- Job: the last stop for a robot's turning column, if its controller fails. It stands in the fixed base, 208 mm from the column's axis.
- Datum: the floor of a well in the base, 38 mm wide radially and 64 mm along the swing.
- Seat: a reamed 30 mm hole in that floor, 56 mm deep and open below.
- What strikes it: a lug under the column, from either side. The lug's underside is 33 mm above the datum, and the column's own underside 46 mm.
- A bought urethane sleeve takes the first touch: bore 27.6, outside 36, length 40 mm.
- Load: the drive can push with 2,413 N m, which is 11.6 kN at the lug. That must leave no lasting bend.
- In a crash at full speed it should bend and spare the castings.
- Indoors, dusty. 400 a year.

The pin has to stay straight under 11.6 kN and still give way in a crash, so I want a ductile steel with a known yield: S355, turned from bar and blackened.

It rises 43 above the well's floor. That overlaps the lug by 10 and stays 3 below the column. The lug then pushes about 35 above the root of the 28 diameter. The stress is 11,600 × 35 / (π × 28³/32) = 188 MPa, well below the yield of about 345. The whole section yields at roughly 345 × 28³/6 / 35 = 36 kN, and from there the pin bends over.

The lower end is 30.03 across, a press fit in the reamed hole, and 54 long. A collar of 34 × 3 stops it at the right height and carries the sleeve, which stretches by 0.4 over the pin and ends level with its top.

CAD program (FreeCAD, mm):

```python
"""J1 stop pin."""

import FreeCAD as App
import Part
from FreeCAD import Vector

LEAD_IN = 0.5
PRESS = 0.015

# A round piece along z: where it starts, and its steps outside as (diameter, where the step ends).
START = -54
STOP_PIN = [(30 + 2 * PRESS, 0), (34, 3), (28, 43)]

(d1, z1), (d2, z2), (d3, z3) = STOP_PIN
r1, r2, r3 = d1 / 2, d2 / 2, d3 / 2

# The corners (r, z), with a lead-in chamfer on each outside corner.
profile = [
    (0, START),
    (r1 - LEAD_IN, START),
    (r1, START + LEAD_IN),
    (r1, z1),
    (r2 - LEAD_IN, z1),
    (r2, z1 + LEAD_IN),
    (r2, z2 - LEAD_IN),
    (r2 - LEAD_IN, z2),
    (r3, z2),
    (r3, z3 - LEAD_IN),
    (r3 - LEAD_IN, z3),
    (0, z3),
]

points = [Vector(r, 0, z) for r, z in profile]
section = Part.Face(Part.makePolygon(points + [points[0]]))
pin = section.revolve(Vector(0, 0, 0), Vector(0, 0, 1), 360)

result = pin
Part.show(result)
```
